We need the finger lever of a pistol-grip tool that pushes brake pistons back. Count from its pivot, x to the rear and y up, with the lever open.

It swings 28 degrees on the body's hub, which is 12 mm across and 8.6 thick, cast and powder coated. A second pin at (5, 11) carries a roller, 8 mm across and 9.3 long, that pushes forward with up to 1.7 kN. It pushes on the tails of two plates, 8 mm wide, which hang in front of it down to 8 above the pivot; from 18.5 above the pivot the plates widen to 17 mm. Both pins span 17 mm; they are 6 mm thick, stepped to 4.5 for the last 3.65 mm. Four fingers pull to the rear with 300 N, centred 56.5 below the pivot. The pivot takes 2.0 kN.

The body's web, up to 7 mm thick, enters from behind. At full squeeze a buttress on it must meet the lever between (-14, -10) and (-14.8, -16).

Oily hands, damp and salt. 20,000 a year.

The lever has to straddle the hub, the roller and the web, so it is a channel that opens to the rear. Die casting in A380 gives this in one piece: a slide forms the channel, which has 1.5 degrees of draft, and powder coat protects it.

It is 17 mm wide, as the pins demand. Flat seats round the pins stand 9.7 mm apart. That leaves 1.1 mm of play on the hub for coats and casting scatter, and 0.4 mm on the roller. Each cheek is 3.65 mm thick there. The far one bears 1.0 kN on 3.65 x 4.5 mm, about 61 MPa. Both cheeks are drilled and reamed in one jig, 6 mm near and 4.5 mm far, so the pins stand square.

The front wall ends in a lip that meets the buttress. Above the lip the front is open, so that the plates' tails reach the roller between the cheeks, and the cheeks end 17 mm above the pivot, under the plates' wide part. A spur above the fingers keeps them from sliding up toward the pivot, and a curled tip keeps the little finger on. The front edges are rounded to 5 mm where the fingers pull.

The model, in CadQuery:

```python
"""Trigger."""

import math

import cadquery as cq

DRAFT = 2
HUB_T = 8.6
PIVOT, DRIVE = (35, -25.5), (40, -14.5)
RIVET_HOLE = 6
NECK_R = 0.5
STEM_HOLE = 4.5
TRIGGER_W, FINGER_R, TRIGGER_EDGE_R = 17, 5, 1.5
CHANNEL_W, CHANNEL_DRAFT, CHANNEL_R = 10, 1.5, 1.2  # width under the pivot; it opens to the rear
SIDE_PLAY = 1.1  # of the cheeks on the hub, bare: the seats' draft takes 0.1, four coats 0.28 and the castings' scatter up to 0.65
CHEEK_GAP, SEAT_DRAFT = HUB_T + SIDE_PLAY, 0.5  # between the cheeks' seats round the rivets
CRANK = (DRIVE[0] - PIVOT[0], DRIVE[1] - PIVOT[1])
SPUR, FINGERS, TIP = (-35.5, -16.5), (-40.5, -56.5), (-58.3, -100)
LIP, UNDER_LIP = (-14, -10), (-14.8, -16)  # the front wall's top end, which pushes the buttress into the frame
TRIGGER = [(-11, -1, 40), (-21, -12.5, 20), (*SPUR, 0), (-26.5, -25.5, 11), (*FINGERS, 90), (-45, -93, 13), (*TIP, 0),
           (TIP[0], -106.3, 3), (-39.5, -100.5, 26), (-14.5, -29.5, 30), (12.5, -7.5, 32), (12.5, 17, 7), (0.7, 17, 7)]
CHANNEL = [(-5, 25, 0), (-23, -3.7, 3), (*LIP, 1.5), (*UNDER_LIP, 1.5), (-29, -18, 1.5), (-22.8, -25.5, 9), (-37, -57, 86), (-41.5, -95, 16),
           (-65, -107.5, 1.5), (40, -115, 0), (40, 25, 0)]
SEATS = [(-10, -8), (14, -6), (14, 19), (-10, 19)]  # they grow out of the channel's draft


def outline(corners, inset=0, height=0):
    """A closed wire through counterclockwise corners, each rounded by its own radius, and moved inwards by inset."""
    points = [cq.Vector(x, y, 0) for x, y, _ in corners]
    bends = []
    for i, (x, y, radius) in enumerate(corners):
        before = (points[i] - points[i - 1]).normalized()
        after = (points[(i + 1) % len(points)] - points[i]).normalized()
        turn = math.atan2(before.cross(after).z, before.dot(after))
        corner = points[i] + (after - before) * (inset / math.sin(turn))
        if radius:
            radius -= math.copysign(inset, turn)
        reach = radius * math.tan(abs(turn) / 2)
        middle = corner + (after - before).normalized() * (radius / math.cos(turn / 2) - radius)
        bends.append([(p.x, p.y) for p in (corner - before * reach, middle, corner + after * reach)])

    wire = cq.Workplane("XY", origin=(0, 0, height)).moveTo(*bends[-1][2])
    for (start, middle, end), (_, _, radius) in zip(bends, corners):
        wire = wire.lineTo(*start)
        if radius:
            wire = wire.threePointArc(middle, end)
    return wire.close()


def slab(corners, width, lean=DRAFT):
    """One die half's share of a drafted wall."""
    inset = width / 2 * math.tan(math.radians(lean))
    wires = [outline(corners).val(), outline(corners, inset, width / 2).val()]
    return cq.Workplane(obj=cq.Solid.makeLoft(wires, True))


def trigger_outside():
    body = slab(TRIGGER, TRIGGER_W)
    body = body.faces(">Z").edges(cq.selectors.NearestToPointSelector((*FINGERS, TRIGGER_W / 2))).fillet(FINGER_R)
    rear = body.faces(">Z").edges(">X").val()
    points = [body.edges(cq.selectors.NearestToPointSelector((*corner, 2))).val() for corner in (SPUR, TIP)]
    return body.newObject([rear, *points]).fillet(TRIGGER_EDGE_R).mirror("XY", union=True)


def trigger_channel():
    """The room between the cheeks and along the back of the trigger, which a slide forms."""
    above = (
        cq.Workplane("XY", origin=(0, 0, CHANNEL_W / 2))
        .transformed(rotate=(0, -CHANNEL_DRAFT, 0))
        .rect(300, 300)
        .extrude(TRIGGER_W)
    )
    seats = (
        cq.Workplane("XY", origin=(0, 0, CHEEK_GAP / 2))
        .transformed(rotate=(0, -SEAT_DRAFT, 0))
        .polyline(SEATS)
        .close()
        .extrude(TRIGGER_W)
    )
    return (
        outline(CHANNEL)
        .extrude(TRIGGER_W)
        .cut(above)
        .faces(">Z")
        .edges()
        .fillet(CHANNEL_R)
        .cut(seats)
        .mirror("XY", union=True)
    )


result = (
    trigger_outside()
    .cut(trigger_channel())
    .copyWorkplane(cq.Workplane("XY", origin=(0, 0, TRIGGER_W / 2)))
    .pushPoints([(0, 0), CRANK])
    .cskHole(RIVET_HOLE, RIVET_HOLE + 2 * NECK_R, 90, depth=TRIGGER_W / 2)
    .pushPoints([(0, 0), CRANK])
    .hole(STEM_HOLE)
)
```
